In the harness of a walking exoskeleton, a 25 mm webbing strap pulls on the padded hip belt at each flank, and sewn on directly it would load the belt's fabric cover along a seam only 25 mm long. A connecting piece should spread that pull, up to about 440 N, over roughly twice the width; the strap's end can overlap it by 65 mm along its centre line, and the belt cover offers a field 100 mm high. It lies near the body, bends with it and gets sweaty, and two are needed a year, one for each flank.

A flat trapezoid of 2 mm webbing fabric does this. It is 90 mm long, 27 mm wide at the strap's end and 56 mm at the belt.

The narrow end leaves 1 mm beside the webbing on each side. The strap is sewn on over 65 mm, and the last 25 mm form the foot on the belt cover. There the piece is 48 to 56 mm wide, so a cross seam carries about 9 N per millimetre, where the bare strap would put 18 on the cover. In the fabric itself, 440 N on 27 × 2 mm is 8 MPa.

It is cut on the laser, which melts the edges shut so that they don't fray and need no hem. The corners are rounded at 2 mm. The shape is symmetrical about its centre line, so one pattern serves both flanks.

CAD program (FreeCAD, mm):

```python
"""Gusset."""

import FreeCAD as App
import Part
from FreeCAD import Vector


WEBBING = 2
LOCK_W = 25
GUSSET = (90, 56)

(long, wide), tip = GUSSET, LOCK_W / 2 + 1
points = [
    Vector(0, -wide / 2, 0),
    Vector(long, -tip, 0),
    Vector(long, tip, 0),
    Vector(0, wide / 2, 0),
]
gusset = Part.Face(Part.makePolygon(points + points[:1])).extrude(Vector(0, 0, WEBBING))
corners = [e for e in gusset.Edges if e.BoundBox.ZLength > WEBBING / 2]
gusset = gusset.makeFillet(2, corners)

result = gusset
Part.show(result)
```
